- This wheel takes the drive from a small pinion low in a servo's gearbox and passes it to a coaxial pinion higher up.
- Datum: underside of its teeth, on its own axis.
- Driving pinion: 9.6 mm away, 13 teeth, module 0.3, 20 degrees, shifted out 0.8, toothed up to 1.95.
- A fixed turret, 7 mm across, stands on the axis up to 6.15 and holds the pin.
- Driven pinion: 11 teeth, module 0.4, 25 degrees, shifted out 0.5. It starts at 6.2, and its lowest 1.7 mm is turned down to 4.8 mm and left soft.
- Other gears pass below at -0.3, above the rim at 2.0 (9.6 mm away, 6.75 across), and overhead at 8.2.
- Ratio 51:13. Torque 0.8 N m in a short stall, a quarter for good.
- Greased; 1,500 a year.

The teeth are needed at the bottom and the driven pinion sits above a fixed turret, so the wheel has to reach over it. I make it a bell: a toothed rim 1.7 mm thick, a sleeve 10 mm outside and 7.6 inside, and a roof 1.7 thick. The sleeve clears the turret by 0.3 mm all round, and the whole is 7.9 high, 0.3 under the gear overhead.

It is turned outside, hollowed, broached and hobbed from 16MnCr5, then case-hardened. The 51 teeth are shifted in by 0.8 module, to match the driver at 9.6 mm. At stall they carry 0.8 N m / 7.65 mm = 105 N.

The roof has a toothed hole, 0.01 mm tight on the flanks and tips of the pinion's soft stub, so the teeth pass the torque and the press only holds it. A lead-in at the top starts the stub straight.

The part in CadQuery (millimetres):

```python
"""Second wheel. A bell that covers the turret, with its teeth round the rim."""

import math
import cadquery as cq


class Gear:
    """Involute spur teeth. A pinion's tips are cropped by so many modules, to leave a land that can take a case; inside its wheel they are turned down to the stub."""

    def __init__(self, module, teeth, shift, crop=0, stub_d=0, pressure=20, backlash=0.015):
        self.module = module
        self.teeth = teeth
        self.shift = shift
        self.crop = crop
        self.stub_d = stub_d
        self.pressure = pressure
        self.backlash = backlash

    @property
    def pitch_d(self):
        return self.module * self.teeth

    @property
    def tip_d(self):
        return self.pitch_d + 2 * self.module * (1 + self.shift - self.crop)

    @property
    def root_d(self):
        return self.pitch_d - 2 * self.module * (1.25 - self.shift)

    @property
    def socket_d(self):
        """The hole from which a wheel's socket for this pinion is broached; it clears the root fillets."""
        return round(self.root_d + 0.9 * self.module, 1)


SMALL_LEAD_IN = 0.2
HEAVY = {"pressure": 25, "backlash": 0.007}  # the last two meshes bear the most, and with their pins give most of the output's play
SECOND_WHEEL = Gear(0.3, 51, -0.8)
SECOND_PINION = Gear(0.4, 11, 0.5, crop=0.2, stub_d=4.8, **HEAVY)
PRESS = 0.02
END_FLOAT = 0.05
WHEEL_GAP = 0.3
DECK_Z = 25.4
THRUST_H = 0.15
FIRST_FACE = 0.9
SECOND_FACE = 1.7
OUTPUT_FACE = 5.9
THRUST_Z = DECK_Z + THRUST_H
FIRST_Z = THRUST_Z + END_FLOAT
SECOND_Z = FIRST_Z + FIRST_FACE + WHEEL_GAP
OUTPUT_Z = SECOND_Z + SECOND_FACE + WHEEL_GAP
THIRD_Z = OUTPUT_Z + OUTPUT_FACE + WHEEL_GAP
BELL_D, BELL_BORE, BELL_ROOF = 10, 7.6, 1.7
BELL_H = THIRD_Z - WHEEL_GAP - SECOND_Z


def teeth(gear, tip_d=None, less=0.0):
    """A gear's outline with a tooth on +X; less takes that much off every face."""
    angle = math.radians(gear.pressure)
    base = gear.pitch_d / 2 * math.cos(angle)
    root, tip = gear.root_d / 2 - less, (tip_d or gear.tip_d) / 2 - less
    thickness = gear.module * (math.pi / 2 + 2 * gear.shift * math.tan(angle)) - gear.backlash - 2 * less
    heel, pitch = root + 0.3 * gear.module, 2 * math.pi / gear.teeth
    foot = max(base, heel)
    middle = (foot + tip) / 2

    def half(r):
        roll = math.acos(base / max(r, base))
        return thickness / gear.pitch_d + math.tan(angle) - angle - math.tan(roll) + roll

    def point(r, turn):
        return r * math.cos(turn), r * math.sin(turn)

    outline = cq.Workplane("XY").moveTo(*point(heel, -half(foot)))
    for i in range(gear.teeth):
        turn = i * pitch
        if foot > heel:
            outline = outline.lineTo(*point(foot, turn - half(foot)))
        outline = (
            outline
            .threePointArc(point(middle, turn - half(middle)), point(tip, turn - half(tip)))
            .threePointArc(point(tip, turn), point(tip, turn + half(tip)))
            .threePointArc(point(middle, turn + half(middle)), point(foot, turn + half(foot)))
        )
        if foot > heel:
            outline = outline.lineTo(*point(heel, turn + half(foot)))
        outline = outline.threePointArc(point(root, turn + pitch / 2), point(heel, turn + pitch - half(foot)))
    return outline.close()


def socket(pinion, height):
    """The toothed hole in a wheel that grips its pinion's stub."""
    hole = cq.Workplane("XY").circle(pinion.socket_d / 2).extrude(height)
    return teeth(pinion, pinion.stub_d, less=PRESS / 2).extrude(height).union(hole)


def socket_room(its_pinion, height):
    """The toothed hole through a wheel, with a lead-in at the top."""
    lead_in = cq.Solid.makeCone(
        its_pinion.socket_d / 2,
        its_pinion.socket_d / 2 + SMALL_LEAD_IN,
        SMALL_LEAD_IN,
        pnt=cq.Vector(0, 0, height - SMALL_LEAD_IN),
    )
    return socket(its_pinion, height).union(cq.Workplane(obj=lead_in))


bell = (
    teeth(SECOND_WHEEL).extrude(SECOND_FACE)
    .union(cq.Workplane("XY").circle(BELL_D / 2).extrude(BELL_H))
    .faces(">Z").edges().chamfer(SMALL_LEAD_IN)
    .cut(cq.Workplane("XY").circle(BELL_BORE / 2).extrude(BELL_H - BELL_ROOF))
    .cut(socket_room(SECOND_PINION, BELL_H))
)

result = bell
```
